At the rear end of each of a motor's twelve stator teeth, something must keep the coil off the steel, hold the coil's two ends for soldering and carry a ring-shaped connection board; that makes 1.2 million a year, at up to 130 °C. Heights are from the stack's end face and radii from the motor's axis: the tooth is 6 mm wide from 23.3 to 32.4 mm, its shoe 9.4 mm wide at the 21 mm bore, and the yoke has a 3.4 x 1.6 mm slot at 34.3 mm. Slot films stand 2 mm above the stack, the coil builds up four layers of 0.97 mm wire, two 1.2 mm pins with star-knurled feet stand 5.4 mm either side of the centre line at 33.85 mm, and the board, 1.6 mm thick and with its inner edge at 22.5 mm, has its underside at 7.7 mm and a 1.6 mm wide notch round 34.7 mm; all must stay inside a 37 mm radius.

The part is small, intricate and beside soldered joints, so it is moulded in flame-retardant PBT with 30% glass.

The coil crosses the tooth on a saddle 3 mm high, which lifts it 1 mm over the films' ends; its edges are rounded to 0.9 mm for the wire. An inner wall keeps the turns from sliding into the bore. It starts at 21.5 mm, half a millimetre back from the bore.

Outside the coil stand two posts 5 mm high. Each has a 1.1 mm hole, 3.4 mm deep, so the knurled foot of a 1.2 mm pin bites as it is pressed in. Between them a pillar rises to 7.7 mm, level with the inner wall, and the board rests on both. A tapered peg, 1.4 mm at its foot, finds the board's notch.

Below, a 3.3 x 1.5 mm peg drops into the yoke's slot and places the part until the coil ties it down. The mould parts on the face that lies on the stack: all above it draws one way, the peg the other.

The model, in CadQuery:

```python
"""Terminal insulator. For the rear end: two posts hold the coil's pins; inner wall and pillar carry the connection board, and a peg places it."""

import math

import cadquery as cq

TOOTH_W, SHOE_W, SHOE_Y, NECK_Y, YOKE_Y = 6, 9.4, 21.7, 23.3, 32.4
PEG_L, PEG_W, PEG_H, PEG_Y, PEG_PLAY = 3.4, 1.6, 1.5, 34.3, 0.1
SADDLE_H = 3
SADDLE_R = 0.9
BASE_T = 1.2
POST_R = 35.9
INNER_WALL = (8.4, 21.5, 5)  # width, inside radius; the third value is not used here, as this wall rises to BOARD_SEAT_H
OUTER_WALL = (4, 8.1, 1.4, 6.2)  # from x, to x of each post; the last two values are not used here
POST_H, BOARD_SEAT_H, PILLAR_W, PILLAR_Y = 5, 7.7, 3.2, 33.45
BOARD_PEG_D = 1.4
BOARD_PEG_Y = 34.7
PIN_D = 1.2
PIN_X = 5.4
PIN_Y = 33.85
PIN_DEEP = 3.4
PIN_FIT = 0.1
BOARD_T = 1.6


def outline(x, y, wide, radius, z=0):
    """A closed outline centred on x, straight at y and on the sides, and bounded outside by the radius."""
    left, right = x - wide / 2, x + wide / 2
    return (
        cq.Workplane("XY", origin=(0, 0, z))
        .moveTo(left, y)
        .lineTo(right, y)
        .lineTo(right, math.sqrt(radius**2 - right**2))
        .threePointArc((x, math.sqrt(radius**2 - x**2)), (left, math.sqrt(radius**2 - left**2)))
        .close()
    )


def insulator_body(radius, inner_high):
    """Stands on the stack's end, z = 0, with a peg in the yoke. It keeps to the sheet's outline, so it backs the liners' ends, and lifts the coil over them."""
    wide, inside, _ = INNER_WALL
    base = outline(0, YOKE_Y, 2 * OUTER_WALL[1], radius).extrude(BASE_T)
    saddle = (
        cq.Workplane("XZ", origin=(0, YOKE_Y, 0))
        .center(0, SADDLE_H / 2)
        .rect(TOOTH_W, SADDLE_H)
        .extrude(YOKE_Y - NECK_Y + 0.3)
        .edges("|Y and >Z")
        .fillet(SADDLE_R)
    )

    # the wall's sides cut the shoe's slopes at side_y
    side, neck = wide / 2, TOOTH_W / 2
    side_y = SHOE_Y + (NECK_Y - SHOE_Y) * (SHOE_W / 2 - side) / (SHOE_W / 2 - neck)
    inner_y = math.sqrt(inside**2 - side**2)
    inner_wall = (
        cq.Workplane("XY")
        .moveTo(side, inner_y)
        .lineTo(side, side_y)
        .lineTo(neck, NECK_Y)
        .lineTo(-neck, NECK_Y)
        .lineTo(-side, side_y)
        .lineTo(-side, inner_y)
        .threePointArc((0, inside), (side, inner_y))
        .close()
        .extrude(inner_high, taper=0.6)
    )
    peg = (
        cq.Workplane("XY")
        .center(0, PEG_Y)
        .slot2D(PEG_L - PEG_PLAY, PEG_W - PEG_PLAY)
        .extrude(-PEG_H, taper=1)
    )
    return base.union(saddle).union(inner_wall).union(peg)


x0, x1, _, _ = OUTER_WALL
insulator = insulator_body(POST_R, BOARD_SEAT_H)
for x, y, wide, top in [
    (-(x0 + x1) / 2, YOKE_Y, x1 - x0, POST_H),
    ((x0 + x1) / 2, YOKE_Y, x1 - x0, POST_H),
    (0, PILLAR_Y, PILLAR_W, BOARD_SEAT_H),
]:
    insulator = insulator.union(outline(x, y, wide, POST_R, z=BASE_T).extrude(top - BASE_T, taper=0.6))

board_peg = cq.Solid.makeCone(
    BOARD_PEG_D / 2, BOARD_PEG_D / 2 - 0.2, BOARD_T - 0.1, pnt=cq.Vector(0, BOARD_PEG_Y, BOARD_SEAT_H)
)
pin_holes = (
    cq.Workplane("XY", origin=(0, 0, POST_H))
    .pushPoints([(-PIN_X, PIN_Y), (PIN_X, PIN_Y)])
    .circle((PIN_D - PIN_FIT) / 2)
    .extrude(-PIN_DEEP)
)

result = insulator.union(cq.Workplane(obj=board_peg)).cut(pin_holes)
```
